Design the cover over a quadcopter's avionics, which also carries the satellite antenna. Datum: the frame plate's top face at the aircraft's centre, in mm.

- M3 screws at (±82, 0) and (0, ±82), from above.
- Under it: bolt heads 3 high and 5.5 across at (±61.5, ±61.5); a deck of 74 × 64 with its top at 29; a receiver of 36 × 30 centred at x = 4, up to 37; a compass from x = 24 to 36 and y = ±13, up to 52.5.
- Antenna: 26 across, 55 high, 18 g, on the centre. Its jack has a thread 12 long and 6.35 across, and a body 8 square and 8 deep below the panel. The antenna covers the thread's last 5 plus a 2.5 recess, and must tighten on the jack, not on the cover.
- The jack mustn't turn when the antenna is screwed on.
- Dry weather, grass clippings, no magnetic material. 12 a year.

Twelve covers a year don't pay for a forming tool, and the jack wants ribs and a thicker seat inside. So it is printed in PA12, which leaves the compass alone.

The foot is 140 mm square, to take in the bolt heads. Above an 8 mm skirt the walls slope to a roof at 59 mm. The roof reaches 22 mm from the centre on three sides but 45 mm toward +x, where the compass stands; at 22 mm the wall would cut through it. The inner outline is set in by 2.4 mm, but its sides are less hollow, so the walls are 2.1 mm measured level and about 1.6 mm square to the flattest slopes. The roof is 2 mm.

Round the antenna the roof is 4 mm. The antenna's base then ends 12 − 4 − 5 − 2.5 = 0.5 mm above it, so it tightens on the jack. Two ribs, 8.4 mm apart, hold the jack's square body.

A 2 mm flange runs out to 87 mm on each side for the four screws.

CAD program (build123d, mm):

```python
"""Canopy."""

from math import cos, radians, sin
from build123d import *

M3_CLEAR = 3.4
SMA_HOLE = 6.6
JACK_BODY = 8
JACK_WALL = 4
JACK_RIB = 2
PRINT_PLAY = 0.4
WAIST_SPACER = 82
CANOPY_HALF, CANOPY_HOLLOW, CANOPY_SKIRT, CANOPY_HEIGHT, CANOPY_BEVEL = 70, 8, 8, 59, 3
CANOPY_TOP = (-22, 45, 22)  # from x, to x, half depth
CANOPY_WALL, CANOPY_ROOF, FLANGE, FLANGE_EAR = 2.4, 2, 2, (87, 8)
ANTENNA_D = 26
DOWN = (Align.CENTER, Align.CENTER, Align.MAX)


def turned(x, y, angle):
    return x * cos(radians(angle)) - y * sin(radians(angle)), x * sin(radians(angle)) + y * cos(radians(angle))


def four_ways(points, start=0):
    return [turned(x, y, start + 90 * k) for k in range(4) for x, y in points]


WAIST_SPACERS = four_ways([(WAIST_SPACER, 0)])


def canopy_ring(x0, x1, half, z, inset=0):
    """A level section of the canopy: four hollow sides and four bevelled corners."""
    slope, x0, x1, half = CANOPY_HOLLOW / CANOPY_HALF, x0 + inset, x1 - inset, half - inset
    b, sag, mid = CANOPY_BEVEL, CANOPY_BEVEL * slope, (x0 + x1) / 2
    front = [(x0 + sag, b - half), (x0 + b, sag - half), (mid, (x1 - mid) * slope - half), (x1 - b, sag - half), (x1 - sag, b - half)]
    corners = [*front, (x1 - half * slope, 0), *[(x, -y) for x, y in reversed(front)], (x0 + half * slope, 0)]
    return Face(Wire.make_polygon([(x, y, z) for x, y in corners]))


foot = (-CANOPY_HALF, CANOPY_HALF, CANOPY_HALF)
roof = CANOPY_HEIGHT - CANOPY_ROOF
under_roof = [a + (b - a) * (roof - CANOPY_SKIRT) / (CANOPY_HEIGHT - CANOPY_SKIRT) for a, b in zip(foot, CANOPY_TOP)]
edge, (ear, ear_half) = CANOPY_HALF + 1, FLANGE_EAR
with BuildPart() as canopy:
    with BuildSketch():
        Polygon(*four_ways([(edge, CANOPY_BEVEL - edge), (ear, -ear_half), (ear, ear_half), (edge, edge - CANOPY_BEVEL)]), align=None)
    extrude(amount=FLANGE)
    extrude(canopy_ring(*foot, 0), CANOPY_SKIRT, dir=(0, 0, 1))
    loft([canopy_ring(*foot, CANOPY_SKIRT), canopy_ring(*CANOPY_TOP, CANOPY_HEIGHT)], ruled=True)
    extrude(canopy_ring(*foot, 0, CANOPY_WALL), CANOPY_SKIRT, dir=(0, 0, 1), mode=Mode.SUBTRACT)
    loft([canopy_ring(*foot, CANOPY_SKIRT, CANOPY_WALL), canopy_ring(*under_roof, roof, CANOPY_WALL)], ruled=True, mode=Mode.SUBTRACT)
    with Locations(*WAIST_SPACERS):
        Hole(M3_CLEAR / 2)
    with Locations((0, 0, CANOPY_HEIGHT)):
        Cylinder(ANTENNA_D / 2 + 1, JACK_WALL, align=DOWN)
        Hole(SMA_HOLE / 2, JACK_WALL)
    with Locations((0, 0, CANOPY_HEIGHT - JACK_WALL)), GridLocations(0, JACK_BODY + PRINT_PLAY + JACK_RIB, 1, 2):
        Box(JACK_BODY, JACK_RIB, JACK_RIB, align=DOWN)

result = canopy.part
```
